- Job: the rear corner post of an open one-seat aircraft. It ties floor, main beams and roll bar together. One a year.
- Datum: the post's centre line where it meets the floor sheet. All neighbours are 50 mm square members that touch it 25 mm from that line.
- Bolts along axis a, M10: floor rail at 33 mm height, upper beam at 520, roll rail at 1,043.
- Bolts along axis b, square to a, M10: floor rail at 17 mm, lower beam at 470, roll rail at 1,027.
- The roll rails' top faces are at 1,060 mm, and the post mustn't stand above them.
- Tipping over: 1.25 kN sideways at a roll rail, in either direction, or 2.5 kN straight down.
- Used outdoors on dry days.

The sideways load decides this post. Along b it acts 1,027 - 470 = 557 mm above the beam bolt: 1.25 kN × 0.557 m = 696 N m. A 50 x 50 x 2 mm tube in 6061-T6, with its bolt holes in the stressed walls, has 4,530 mm³ left. That gives 154 MPa, against about 240 MPa at yield. The downward load is milder: through one rail it runs 50 mm off the middle, which gives 28 MPa in bending and 8 MPa in compression.

The tube is sawn to 1,060 mm, flush with the roll rails, drilled in a jig and powder coated. Each hole is 15 mm, to take a bonded sleeve that stops an M10 bolt from crushing the walls. At floor and roll bar the two directions are 16 mm apart, so sleeves of 14.8 mm pass with 1.2 mm between them. The end holes keep 9.5 mm of metal to the cut.

The part in CadQuery (millimetres):

```python
"""Rear post, lying along x. x counts from the ground, so the datum on the floor sheet is at x = 32."""

import cadquery as cq

TUBE = 50
TUBE_WALL = 2
STAGGER = 8  # bolts that cross in a post pass this far above and below the rail's middle
SLEEVE_HOLE = 15
FOOT_H = 30
FLOOR_T = 2
FLOOR_Z = FOOT_H + FLOOR_T
RAIL_Z = FLOOR_Z + TUBE / 2
LOWER_Z = RAIL_Z + 445
UPPER_Z = LOWER_Z + TUBE
ROLL_Z = RAIL_Z + 1010
ROLL_TOP = ROLL_Z + TUBE / 2

# A post's x is the height: its own Z holes take the bolts along a, its Y holes those along b.
z_a = [RAIL_Z + STAGGER, UPPER_Z, ROLL_Z + STAGGER]
z_b = [RAIL_Z - STAGGER, LOWER_Z, ROLL_Z - STAGGER]


def drills(plane, xs):
    """Sleeve holes right through the lying tube, square to the plane."""
    return (
        cq.Workplane(plane)
        .pushPoints([(x, 0) for x in xs])
        .circle(SLEEVE_HOLE / 2)
        .extrude(TUBE, both=True)
    )


result = (
    cq.Workplane("YZ")
    .workplane(offset=FLOOR_Z)
    .rect(TUBE, TUBE)
    .rect(TUBE - 2 * TUBE_WALL, TUBE - 2 * TUBE_WALL)
    .extrude(ROLL_TOP - FLOOR_Z)
    .cut(drills("XY", z_a))
    .cut(drills("XZ", z_b))
)
```
